Front and rear corner posts of a switchboard frame are tied at six heights on each side by a rail, 12,000 rails a year; the posts' facing flanges are 457.2 mm apart, with M6 threads 22 mm in from the cabinet's side face and 19.05 mm above and below the rail's middle. Other members lie on top or bolt on below, all on that same line 22 mm in: cross channels with M6 screws at 12.7 and 38.1, 152.4 and 177.8, or 177.8 and 203.2 mm behind mid-depth, insulating combs at 76.2 mm ahead, 0 and 101.6 mm behind, and base or lifting gear with M10 bolts 127 mm either side. The lowest rail has 76.2 mm between the base and the channel level, nothing may stand out past the side face, and in lifting 500 kg each top rail takes 2.45 kN through its two bolts, with a 32 mm wide bar spreading the pull under the flange.

Twelve places with different fixings could mean several rails. One hole pattern that covers them all gives a single part and one punching program for 12,000 a year.

The rail is a pan of 2.5 mm DC01, 457.2 x 76.2 mm, with 38.1 mm flanges on all four sides. The end flanges meet the posts; top and bottom flanges carry everything else. Each has 19 tapped M6 holes: a 25.4 mm pitch out to 203.2 mm, plus holes at 12.7 and 38.1 mm for the channels that fall between. The row is symmetrical, so the rail fits the left or right side and either way up. At 127 mm the M6 holes give way to 11 mm ones for the M10 bolts.

Lifting bends the rail with 1.23 kN x 101.6 mm. At the bolt holes the section has about 6800 mm³, so the stress is 18 MPa.

Punching and tapping are done flat on the turret, before bending and powder coating.

The part in build123d (millimetres):

```python
"""Side rail."""

from build123d import *

PITCH = 38.1
WIDTH = 24 * PITCH
DEPTH = 16 * PITCH
SIDE_X = WIDTH / 2
FRAME_T = 2.5
SCREW_D = 6
CLEAR = 7
M10_CLEAR = 11
POST_SIDE, POST_RETURN = 76.2, 38.1
SIDE_RAIL_H, SIDE_RAIL_L = 2 * PITCH, DEPTH - 2 * POST_SIDE
SIDE_RAIL_X = SIDE_X - 22  # the line of its holes
SIDE_RAIL_PITCH, SIDE_BOLT_Y = 25.4, 127


def turned(point, angle):
    return Vector(point).rotate(Axis.Z, angle)


def outline(*corners):
    """A polygon; a corner's third number is its radius."""
    corners = [tuple(corner) for corner in corners]
    with BuildSketch(mode=Mode.PRIVATE) as sketch:
        Polygon(*(corner[:2] for corner in corners), align=None)
        for corner in corners:
            if len(corner) > 2 and corner[2]:
                fillet(sketch.vertices().sort_by_distance((*corner[:2], 0))[0], corner[2])
    face = sketch.face()
    return face if face.normal_at().Z > 0 else -face


def folded(line, t, r=None):
    """The section of sheet t thick whose face follows the line, with the metal on its left and inside radius r."""
    r, line = r or t, [Vector(point) for point in line]
    ways = [(b - a).normalized() for a, b in zip(line, line[1:])]
    near, far = [], []
    for point, before, after in zip(line, [ways[0], *ways], [*ways, ways[-1]]):
        other = point + turned(before + after, 90) * (t / (1 + before.dot(after)))
        turn = before.cross(after).Z
        radii = (0, 0) if abs(turn) < 1e-6 else (r + t, r) if turn > 0 else (r, r + t)
        near.append((point.X, point.Y, radii[0]))
        far.append((other.X, other.Y, radii[1]))
    return outline(*near, *reversed(far))


def channel(width, leg, t):
    """A channel's section, its back on the x axis and its legs hanging."""
    return folded([(width / 2, -leg), (width / 2, 0), (-width / 2, 0), (-width / 2, -leg)], t)


def fold_pan(width, height, depth, t, ends=True):
    """A pan with its face on z = 0, flanged backward along top and bottom and, with ends, at both sides."""
    extrude(Plane.YZ * channel(height, depth, t), width / 2 - 2 * t * ends, both=True)
    if ends:
        extrude(Plane.XZ * channel(width, depth, t), height / 2 - 2 * t, both=True)


def holes(points, d, depth, plane=Plane.XY):
    """Holes square to a plane, to that depth on both sides of it."""
    with Locations(plane), Locations(*points):
        Cylinder(d / 2, 2 * depth, mode=Mode.SUBTRACT)


def grid(xs, ys):
    return [(x, y) for x in xs for y in ys]


def both(size, about=0):
    return about - size, about + size


line = SIDE_RAIL_X - SIDE_X
row = [k * SIDE_RAIL_PITCH for k in (*range(-8, 9), *both(0.5), *both(1.5)) if abs(k) != round(SIDE_BOLT_Y / SIDE_RAIL_PITCH)]
with BuildPart() as part:
    fold_pan(SIDE_RAIL_L, SIDE_RAIL_H, POST_RETURN, FRAME_T)
    holes(grid(row, [line]), SCREW_D, SIDE_RAIL_H, Plane.XZ)
    holes(grid(both(SIDE_BOLT_Y), [line]), M10_CLEAR, SIDE_RAIL_H, Plane.XZ)
    holes(grid(both(PITCH / 2), [line]), CLEAR, SIDE_RAIL_L, Plane.YZ)

result = part.part
```
